Wheel brackets are bolted to a hollow steel beam on a tracked vehicle. Something inside the beam has to carry the bolts' clamping force from wall to wall.

- The beam is 25.4 mm wide where the bolt crosses it, with 3.2 mm walls.
- Each wall has a 16 mm hole, chamfered to 20 mm outside for a weld.
- An M10 bolt passes through, tightened to 20 kN.
- A bracket lies flat on one face of the beam and a nut on the other, so nothing may stand proud after the weld is dressed.
- The joint is painted with the frame and lives in mud and water.
- Eight go into each vehicle, 800 a year.

This is a compression tube, so I saw it from round S235 tube, which welds readily to the beam. An outside diameter of 15.875 mm drops into the 16 mm hole with little gap for the weld to bridge.

The wall is 2.4 mm. That leaves an 11.1 mm bore, about half a millimetre clear all round the M10 bolt. The ring's area is 102 mm², so 20 kN puts 197 MPa in it, under the 235 MPa yield. The margin is small, and the bolt's tightening has to be controlled.

Its length equals the beam's width, 25.4 mm. The ends then finish level with the faces once the seams are dressed, and bracket and nut both seat on steel that cannot sink. Square saw cuts are enough, because the weld and dressing finish the ends.

CAD program (CadQuery, mm):

```python
"""Beam sleeve."""

import cadquery as cq

BEAM_W = 25.4
BEAM_BOSS_D = 15.875
BEAM_SLEEVE_WALL = 2.4

result = (
    cq.Workplane("XY")
    .circle(BEAM_BOSS_D / 2)
    .circle(BEAM_BOSS_D / 2 - BEAM_SLEEVE_WALL)
    .extrude(BEAM_W)
)
```
